- The rear half of the cover round a service robot's narrow waist. Behind it lie the electronics, so technicians remove it often, while the body above stays on.
- Datum: the floor, on the robot's axis.
- Inside: a round deck of 189.5 mm radius, its top at 225.4 mm.
- Four brackets on the deck offer M4 threads 28° and 75° to each side of the rear middle, 247 mm up, at 182.5 mm radius, on faces that lean in 20° toward the top.
- Above: the body's belly, over this half a cylinder of 234 mm radius about a crosswise axis 572 mm up and 8 mm forward of the robot's axis. Cables rise through an opening in it 184 x 116 mm.
- A front half meets this one in the crosswise plane through the axis.
- Sensors look out below 205 mm, which must stay open.
- It carries a 19 mm panel switch for the main power.
- Load: hands and knees. Settling mist.
- 500 a year.

This is a large, thin, visible cover in modest numbers, so I thermoform it from 3 mm white ABS. A mould for injection at this size would be hard to justify at 500 a year.

The brackets lean 20°, and the whole wall follows them as a cone: 198 mm radius at its lower edge, 214 mm up. That lean is also generous draft for the forming tool.

The top is a saddle that follows the belly. It is flat at 332.4 mm near the middle, 5.8 mm below the body, and rises toward the rear. The half therefore slides straight out backward with the body in place. Its upper edge is rounded to 7 mm, and a notch for the cables is routed to the opening's outline.

Four 5 mm holes take the M4 screws from outside, with play for a formed part. A 19.5 mm hole holds the switch, 285 mm up. The edge stops 0.6 mm short of the middle plane, so the halves do not fight.

The part in build123d (millimetres):

```python
"""Rear waist. Slides in under the body, and carries the power switch.

Drawn on the -y side, where the robot has its front; it is fitted after half a turn about z.
"""

from math import cos, radians, tan
from build123d import *

BASE_T = 6.35
PLATE_T = 4.76
WALL = 3  # formed covers
CLEAR = {3: 3.4, 4: 4.5, 5: 5.5, 6: 6.6}  # ISO 273 medium
CASTER_H = 80
BASE_POST_L = 75.5
SLOT_POST_L = 54
BASE_TOP = CASTER_H + BASE_T
MID_Z = BASE_TOP + BASE_POST_L
MID_TOP = MID_Z + PLATE_T
DECK_Z = MID_TOP + SLOT_POST_L
DECK_TOP = DECK_Z + PLATE_T
TRIM = 15  # formed outlines run on this far past the trim line
DRUM_R = 234
DRUM_LOW = 572
SEAM = 0.6
NECK_MOUTH = (184, 116, 20)
WAIST_Z, WAIST_R, WAIST_LEAN, WAIST_EDGE = 214, 198, 20, 7
SADDLE_R = DRUM_R + 8
WAIST_POST_L = 104
LAND_Z, LAND_BLEND = DECK_TOP + WAIST_POST_L + WALL, 50  # the saddle is flat where two posts hold the front half
LUG_ANGLES = (-75, -28, 28, 75)
LUG_SCREW_Z = 23
SWITCH_Z, SWITCH_ANGLE, POWER_D = 285, 24, 19
LUG_R = WAIST_R - (DECK_TOP - WAIST_Z) * tan(radians(WAIST_LEAN)) - (WALL + 0.3) / cos(radians(WAIST_LEAN))  # the brackets' heels
LOW = (Align.CENTER, Align.CENTER, Align.MIN)


def facing(point, normal, across=None):
    """The place at this point whose z axis is the normal."""
    return Plane(origin=point, x_dir=across, z_dir=normal).location


def waist_r(z):
    return WAIST_R - (z - WAIST_Z) * tan(radians(WAIST_LEAN))


def waist_cone(inset=0):
    back, low, high = inset / cos(radians(WAIST_LEAN)), WAIST_Z - TRIM, LAND_Z + 100
    with BuildPart() as cone:
        with Locations((0, 0, low)):
            Cone(waist_r(low) - back, waist_r(high) - back, high - low, align=LOW)
    return cone.part


def saddle(inset=0):
    with BuildPart() as barrel:
        with BuildSketch(Plane.YZ) as section:
            with Locations((0, DRUM_LOW)):
                Circle(SADDLE_R + inset)
            with Locations((0, LAND_Z - inset)):
                Rectangle(WAIST_R, WAIST_R, align=(Align.CENTER, Align.MAX), mode=Mode.SUBTRACT)
            fillet(section.vertices().group_by(Axis.Y)[0], LAND_BLEND + inset)
        extrude(amount=1.5 * WAIST_R, both=True)
    return barrel.part


def waist_body(inset=0):
    with BuildPart() as waist:
        add(waist_cone(inset))
        add(saddle(inset), mode=Mode.SUBTRACT)
        fillet(waist.edges().filter_by(GeomType.BSPLINE), WAIST_EDGE - inset)
    return waist.part


def on_waist(angle, z):
    """A place on the waist's wall, so many degrees from this half's middle at -y, looking outward."""
    return Rot(0, 0, angle) * facing((0, -waist_r(z), z), (0, -1, 0), (1, 0, 0)) * Rot(-WAIST_LEAN, 0, 0)


LUG_NUT = Rot(-WAIST_LEAN, 0, 0) * facing((0, 0, LUG_SCREW_Z), (0, -1, 0), (1, 0, 0))  # on a bracket's outer face
LUGS = [Rot(0, 0, angle) * Pos(0, -LUG_R, DECK_TOP) for angle in LUG_ANGLES]
LUG_SEATS = [lug * LUG_NUT * Pos(0, 0, WALL + 0.3) for lug in LUGS]
REAR_WAIST_HOLES = [(on_waist(SWITCH_ANGLE, SWITCH_Z), POWER_D + 0.5), *[(place, CLEAR[4] + 0.5) for place in LUG_SEATS]]
FRONT_HALF = Plane.XZ.offset(SEAM)
drilled = REAR_WAIST_HOLES

with BuildPart() as waist:
    add(waist_body())
    add(waist_body(WALL), mode=Mode.SUBTRACT)
    split(bisect_by=Plane.XY.offset(WAIST_Z))
    with BuildSketch(Plane.XY.offset(LAND_Z)):
        RectangleRounded(*NECK_MOUTH)
    extrude(amount=20, both=True, mode=Mode.SUBTRACT)
    split(bisect_by=FRONT_HALF)
    for place, diameter in drilled:
        with Locations(place):
            Cylinder(diameter / 2, 6 * WALL, mode=Mode.SUBTRACT)

result = waist.part
```
